This lid closes a shallow well on the end of a wheel drive. In the well a magnetic sensor reads a magnet on the motor shaft.

- Datum: the shaft's axis. The well's rim follows a circle of 39 mm radius about it and one of 11 mm radius centred 71 mm to one side, joined by tangents.
- Four M3 screws: two at 25.5 mm on the side away from the small circle, 33.5 mm above and below the axis; two at 52 mm toward it, 23.5 mm above and below.
- Each screw has a boss of 3.6 mm radius, with a flat collar 1.3 mm above the rim.
- A foam seal, 3.2 mm wide and 2 mm thick, lies on the rim.
- The magnet turns 11 mm beneath and must not be disturbed.
- Dust and splashes, IP54. At most 3 mm thick.
- 30,000 a year.

A flat plate is enough, since the collars set its height and squeeze the foam from 2 to 1.3 mm. Aluminium 5052 is non-magnetic, so it leaves the field of the magnet below alone, and it needs no paint indoors.

At this volume a progressive die punches the holes and then the outline. The outline follows the well's rim and its four bosses, so the foam is covered everywhere and nothing stands over the edge. The holes are 3.4 mm for M3. They keep 1.9 mm of metal to the edge, more than the sheet's 1.5 mm, so they punch cleanly. The part has no bends and no formed rim, and it can be fitted either face up because it is symmetrical about its long axis.

The part in CadQuery (millimetres):

```python
"""Encoder lid."""

import math
import cadquery as cq

CLEARANCE = {3: 3.4, 4: 4.5, 5: 5.5, 6: 6.6}
DUCT_Y = -71
DUCT_R = 10
WELL_R = 39
WELL_BOSS_R = 3.6
LID_SCREWS = [(y, sz * z) for y, z in ((25.5, 33.5), (-52, 23.5)) for sz in (-1, 1)]
LID_T = 1.5


def pear(inset):
    """Outline of the encoder's well, from the shaft's axis out round the small circle."""
    big, small = WELL_R - inset, DUCT_R + 1 - inset
    sine = (big - small) / -DUCT_Y
    cosine = math.sqrt(1 - sine ** 2)
    a, b = (-big * sine, big * cosine), (DUCT_Y - small * sine, small * cosine)
    return (
        cq.Workplane("XY")
        .moveTo(*a)
        .threePointArc((big, 0), (a[0], -a[1]))
        .lineTo(b[0], -b[1])
        .threePointArc((DUCT_Y - small, 0), b)
        .close()
    )


def well_plate(thickness):
    """With the bosses of the lid's screws."""
    bosses = cq.Workplane("XY").pushPoints(LID_SCREWS).circle(WELL_BOSS_R).extrude(thickness)
    return (
        pear(0)
        .extrude(thickness)
        .union(bosses)
        .edges("|Z")
        .filter(lambda e: min(math.dist((e.Center().x, e.Center().y), s) for s in LID_SCREWS) < WELL_BOSS_R + 0.01)
        .fillet(2)
    )


lid = (
    well_plate(LID_T)
    .faces(">Z")
    .workplane(origin=(0, 0, 0))
    .pushPoints(LID_SCREWS)
    .hole(CLEARANCE[3])
)

result = lid
```
